- Closes a hobby servo's gear room and carries the whole servo on its tray. Gears inside: 17.0 across to z 29.5 at x 10.2; 14.9 to z 33.2 at x −1.2, dished to z 31.8 inside radius 5.3; 15.4 at x −10.2, its middle to z 33.2.
- Datum: centre of the servo's base, x toward the output, z up. All in mm.
- Sits on the frame at z 24.0, 40.05 × 19.75 there. The frame's lip, 38.7 × 18.4 outside, and its screw posts rise inside to z 24.7. Four 2 mm screws rise to z 29.4 at (±17.8, ±7.65).
- Tray face at z 26.2. Lugs 2.5 thick, 4.4 holes on 48 × 10, 2.8 slots to the ends.
- Holds the tops of two 1.5 pins, z 35.1, at x −1.2 and −10.2. Side load 42 N.
- Holds a 10 × 2.6 bushing at x 10.2, underside z 34.1. A 6.0 shaft passes through; the horn turns above z 38.0.
- Stops the output's lug 97° each side of +x: 3.4 wide, out to radius 6.9, top at z 33.4. Force 57 N.
- Horn pull: 35 N at z 42.6.
- Carries a label on the roof, 11 × 16.4 (along x and y) and 0.2 thick, centred at x −8.7.
- Damp air, dust. 200,000 a year.

The lugs, stops and screw threads all load this piece, so it is moulded in PA6-GF30 with walls of about 1 mm. A sideways pull of 35 N, 16.4 mm above the tray, puts 35 × 16.4 / 10 / 2 = 29 N on each lug hole, which the 2.5 mm lugs carry easily.

The roof is at 35.6 mm. The pin sockets reach to 35.3, so a pad and a small swelling add 0.3 mm there and leave at least 0.5 mm over the pin ends.

The stop ribs are 2 mm thick and tied to the outer walls. The lug meets each on 1.5 × 2.4 mm, 16 MPa.

Six small ribs grip the bushing by 0.03 mm a side, so moulding scatter crushes the ribs and does not close the bore. The screws thread into blind 1.7 mm holes over about 4 mm. The boss has a 6.6 mm hole that clears the shaft.

The part in CadQuery (millimetres):

```python
"""Top case."""

import math
import cadquery as cq

LENGTH, WIDTH, HEIGHT = 40.6, 20.3, 35.6
CORNER_R, ROOM_CORNER_R = 1.3, 0.6
DRAFT, SIDE_DRAFT = 0.6, 0.75
TOP_WALL = 1.0
ROOT_R = 0.3  # inside corners of the mouldings
LOWER_SEAM = 3.0
UPPER_SEAM = 24.0
SHOULDER, SHOULDER_STEP = 32.7, 0.5
EDGE_R, SOFT_EDGE_R, EDGE_BREAK = 0.2, 0.3, 0.15  # of the edges and blends on the outside
LAP_W = 0.6
LAP_H = 0.7
SEAM_INSET = (UPPER_SEAM - LOWER_SEAM) * math.tan(math.radians(SIDE_DRAFT))
LEAD_IN, SMALL_LEAD_IN = 0.3, 0.2
SEAT_PLAY = 0.12  # on the length and width of the label's recess
END_ROOM = 0.2  # beyond what must not bottom
SCREW_INSET = 2.5
SCREW_X, SCREW_Y = LENGTH / 2 - SCREW_INSET, WIDTH / 2 - SCREW_INSET
SCREW_PILOT = 1.7
PILOT_DEPTH = 6.4
POST_R = 1.9  # corner posts round the screws
MODULE_1, PINION_1, WHEEL_1 = 0.3, 9, 51  # no finer than the finest hob
MODULE_4, PINION_4, WHEEL_4 = 0.6, 11, 27
FACE_1, FACE_2, FACE_3, FACE_4 = 1.0, 1.4, 3.3, 4.4
OUTPUT_X = 10.2
MIDDLE_X = OUTPUT_X - MODULE_4 * (PINION_4 + WHEEL_4) / 2
MOTOR_X = MIDDLE_X - MODULE_1 * (PINION_1 + WHEEL_1) / 2  # the end pin stands over the motor
STOP_ANGLE = 97
DECK_TOP = 21.6
END_PLAY, WHEEL_GAP = 0.3, 0.4  # of each stack of gears, and between wheels that overlap
GEAR_1_Z = DECK_TOP + END_PLAY
GEAR_2_Z = GEAR_1_Z + FACE_1 + WHEEL_GAP
GEAR_3_Z = GEAR_2_Z + FACE_2 + WHEEL_GAP
GEARS_TOP = GEAR_3_Z + FACE_4 + WHEEL_GAP + FACE_3
GEAR_3_HUB_SINK = 1.4
PIN_D = 1.5
PIN_TOP = 35.1
UPPER_SOCKET = PIN_D
PIN_BOSS_R, PIN_BOSS_FLARE = 1.8, 0.5
SHORT_BOSS_Z, LONG_BOSS_Z = GEARS_TOP + END_PLAY, GEARS_TOP - GEAR_3_HUB_SINK + END_PLAY
HUB_TOP = 33.8
LUG_W = 3.4
BUSH_D, BUSH_H, BUSH_SEAT = 10.0, 2.6, 10.2
BUSH_RIBS, BUSH_RIB_R, BUSH_GRIP = 6, 0.4, 0.03  # the seat's ribs are this much tight, a side
BUSH_Z = HUB_TOP + END_PLAY
DECK_END, DECK_R, DECK_CORNER_R = -14.8, 8.8, 0.6
PAD_END, PAD_H, SWELL_R = -2.6, 0.3, 1.8
BULGE_R, BULGE_TOP = 6.2, 35.2
BOSS_R, BOSS_TOP, BOSS_HOLE = 6.0, 37.7, 6.6
COLLAR_R, COLLAR_H = 6.8, 0.8
STOP_T, STOP_R, STOP_END, STOP_TIE_END, STOP_Z = 2.0, 5.4, 8.6, 9.6, 31.0
TAB_SPAN, TAB_W, TAB_Z, TAB_T, TAB_CORNER_R, SLOT_CORNER_R = 53.2, 18.2, 26.2, 2.5, 0.6, 0.3
MOUNT_X, MOUNT_Y, MOUNT_D, MOUNT_SLOT = 48.0, 10.0, 4.4, 2.8  # standard servo mounting pattern, 48 x 10
TAB_RIB_W, TAB_RIB_H, TAB_RIB_END = 1.5, 1.0, 24.0
LABEL_L = 11.0
LABEL_W = 16.4
LABEL_SINK = 0.1
LABEL_X = (DECK_END + PAD_END) / 2
SCREWS = [(sx * SCREW_X, sy * SCREW_Y) for sx in (-1, 1) for sy in (-1, 1)]


def level(z, x=0.0, y=0.0):
    return cq.Workplane("XY", origin=(x, y, z))


def outline(z, inset=0.0):
    """The case's plan at height z, set in from its widest line."""
    return (
        level(z)
        .sketch()
        .rect(LENGTH - 2 * inset, WIDTH - 2 * inset)
        .vertices()
        .fillet(max(CORNER_R - inset, 0.4))
        .finalize()
    )


def room(z, inset, post_r=POST_R):
    """The plan inside the walls, between the corner posts."""
    post = 2 * (SCREW_INSET + post_r)
    return (
        level(z)
        .sketch()
        .rect(LENGTH - 2 * inset, WIDTH - 2 * inset)
        .rarray(LENGTH, WIDTH, 2, 2)
        .rect(post, post, mode="s")
        .reset()
        .vertices("not (<X or >X or <Y or >Y)")
        .fillet(post_r)
        .reset()
        .vertices("<X or >X or <Y or >Y")
        .fillet(ROOM_CORNER_R)
        .finalize()
    )


def deck_plan(z, inset=0.0):
    """The raised deck of the top case: square at the motor end, round about the output."""
    r, end, c = DECK_R - inset, DECK_END + inset, DECK_CORNER_R
    return (
        level(z)
        .moveTo(OUTPUT_X, r)
        .lineTo(end + c, r)
        .tangentArcPoint((end, r - c), relative=False)
        .lineTo(end, c - r)
        .tangentArcPoint((end + c, -r), relative=False)
        .lineTo(OUTPUT_X, -r)
        .threePointArc((OUTPUT_X + r, 0), (OUTPUT_X, r))
        .close()
    )


def disc(z, r, x=0.0, y=0.0):
    return level(z, x, y).circle(r)


def softened(body, r):
    """The body with its top edges rounded."""
    return body.faces(">Z").edges().fillet(r)


def pocket(plan, height):
    """A drafted hollow from a level plan, rounded at its far end."""
    return softened(plan.extrude(height, taper=DRAFT), ROOT_R)


def under_mouth(d, position, size=LEAD_IN):
    """The lead-in of a hole that is entered from below."""
    return cq.Workplane(obj=cq.Solid.makeCone(d / 2 + size, d / 2, size, cq.Vector(*position)))


lap_top, roof, pad_top, ledge, tab_top = UPPER_SEAM + LAP_H, HEIGHT - TOP_WALL, HEIGHT + PAD_H, SHOULDER - SHOULDER_STEP, TAB_Z + TAB_T

# skirt and stepped shoulder
case = (
    outline(UPPER_SEAM, SEAM_INSET)
    .extrude(TAB_Z - UPPER_SEAM)
    .union(softened(outline(TAB_Z, SEAM_INSET).extrude(ledge - TAB_Z, taper=DRAFT), EDGE_R))
    .union(softened(outline(ledge, SEAM_INSET + SHOULDER_STEP).extrude(SHOULDER_STEP), EDGE_R))
)

# deck, label pad, swelling over the middle pin, bulge over gear 2
deck = (
    deck_plan(SHOULDER)
    .extrude(pad_top - SHOULDER, taper=DRAFT)
    .cut(level(HEIGHT, PAD_END).box(LENGTH, WIDTH, PAD_H, centered=(False, True, False)))
    .edges()
    .filter(lambda e: e.Center().z > HEIGHT - 0.01 and abs(e.Center().x - PAD_END) > 0.01)
    .chamfer(EDGE_BREAK)
)
swell = level(HEIGHT, PAD_END).slot2D(2 * (MIDDLE_X - PAD_END) + 2 * SWELL_R, 2 * SWELL_R).extrude(PAD_H)
label = level(pad_top - LABEL_SINK, LABEL_X).rect(LABEL_L + SEAT_PLAY, LABEL_W + SEAT_PLAY).extrude(LABEL_SINK)
bulge = softened(disc(SHOULDER, BULGE_R, MOTOR_X).extrude(BULGE_TOP - SHOULDER, taper=DRAFT), SOFT_EDGE_R)
case = case.union(deck).union(swell).cut(label).union(bulge)
shoulder = case.faces("|Z").filter(lambda f: abs(f.Center().z - SHOULDER) < 0.01).val()
case = case.newObject(shoulder.innerWires()[0].Edges()).fillet(EDGE_R)

# output boss
case = case.union(softened(disc(HEIGHT, COLLAR_R, OUTPUT_X).extrude(COLLAR_H), SOFT_EDGE_R))
case = case.union(softened(disc(HEIGHT, BOSS_R, OUTPUT_X).extrude(BOSS_TOP - HEIGHT), SOFT_EDGE_R))

# mounting tabs, with their slotted holes and a rib
tabs = (
    level(TAB_Z)
    .rect(TAB_SPAN, TAB_W)
    .extrude(TAB_T)
    .edges("|Z")
    .fillet(TAB_CORNER_R)
    .cut(level(TAB_Z).rarray(MOUNT_X, MOUNT_Y, 2, 2).circle(MOUNT_D / 2).extrude(TAB_T))
    .cut(level(TAB_Z).rarray(TAB_SPAN, MOUNT_Y, 2, 2).rect(TAB_SPAN - MOUNT_X, MOUNT_SLOT).extrude(TAB_T))
    .edges("|Z")
    .filter(lambda e: abs(e.Center().x) > TAB_SPAN / 2 - 0.01 and abs(e.Center().y) < (MOUNT_Y + MOUNT_D) / 2)
    .fillet(SLOT_CORNER_R)
)
tab_rib = level(tab_top).slot2D(2 * TAB_RIB_END, TAB_RIB_W).extrude(TAB_RIB_H, taper=10)
case = case.union(softened(tabs, EDGE_R)).union(softened(tab_rib, SOFT_EDGE_R))

# gear room
case = (
    case.cut(pocket(room(UPPER_SEAM, SEAM_INSET + TOP_WALL), SHOULDER - TOP_WALL - UPPER_SEAM))
    .cut(outline(UPPER_SEAM, SEAM_INSET + LAP_W).extrude(LAP_H))
    .cut(pocket(deck_plan(tab_top, TOP_WALL), roof - tab_top))
    .cut(pocket(disc(SHOULDER - TOP_WALL, BULGE_R - TOP_WALL, MOTOR_X), BULGE_TOP - SHOULDER))
)

# stop ribs for the output gear's lug, tied to the deck's wall and to the skirt
for reach, height in ((STOP_END, roof - STOP_Z), (STOP_TIE_END, TOP_WALL)):
    rib = (
        cq.Workplane("XY")
        .box(reach - STOP_R, STOP_T, height, centered=False)
        .translate((STOP_R, LUG_W / 2, STOP_Z))
        .rotate((0, 0, 0), (0, 0, 1), STOP_ANGLE)
        .translate((OUTPUT_X, 0, 0))
    )
    case = case.union(rib).union(rib.mirror("XZ"))

# bushing seat and pin sockets
seat = (
    disc(BUSH_Z, BUSH_SEAT / 2, OUTPUT_X)
    .extrude(BUSH_H)
    .cut(
        level(BUSH_Z, OUTPUT_X)
        .polarArray(BUSH_SEAT / 2, 180 / BUSH_RIBS, 360, BUSH_RIBS)
        .circle(BUSH_RIB_R)
        .extrude(BUSH_H)
    )
    .union(disc(BUSH_Z, BUSH_D / 2 - BUSH_GRIP, OUTPUT_X).extrude(BUSH_H))
)
case = (
    case.union(disc(BUSH_Z, BUSH_SEAT / 2 + TOP_WALL, OUTPUT_X).extrude(roof - BUSH_Z))
    .cut(seat)
    .cut(disc(BUSH_Z, BOSS_HOLE / 2, OUTPUT_X).extrude(BOSS_TOP - BUSH_Z))
    .cut(under_mouth(BUSH_D, (OUTPUT_X, 0, BUSH_Z)))
)
for x, z in ((MIDDLE_X, LONG_BOSS_Z), (MOTOR_X, SHORT_BOSS_Z)):
    pin_boss = cq.Solid.makeCone(PIN_BOSS_R, PIN_BOSS_R + PIN_BOSS_FLARE, roof - z, cq.Vector(x, 0, z))
    case = (
        case.union(cq.Workplane(obj=pin_boss))
        .cut(disc(z, UPPER_SOCKET / 2, x).extrude(PIN_TOP + END_ROOM - z))
        .cut(under_mouth(UPPER_SOCKET, (x, 0, z), SMALL_LEAD_IN))
    )

# pilot holes of the case screws
for x, y in SCREWS:
    case = case.cut(disc(lap_top, SCREW_PILOT / 2, x, y).extrude(PILOT_DEPTH))
    case = case.cut(under_mouth(SCREW_PILOT, (x, y, lap_top)))

result = case
```
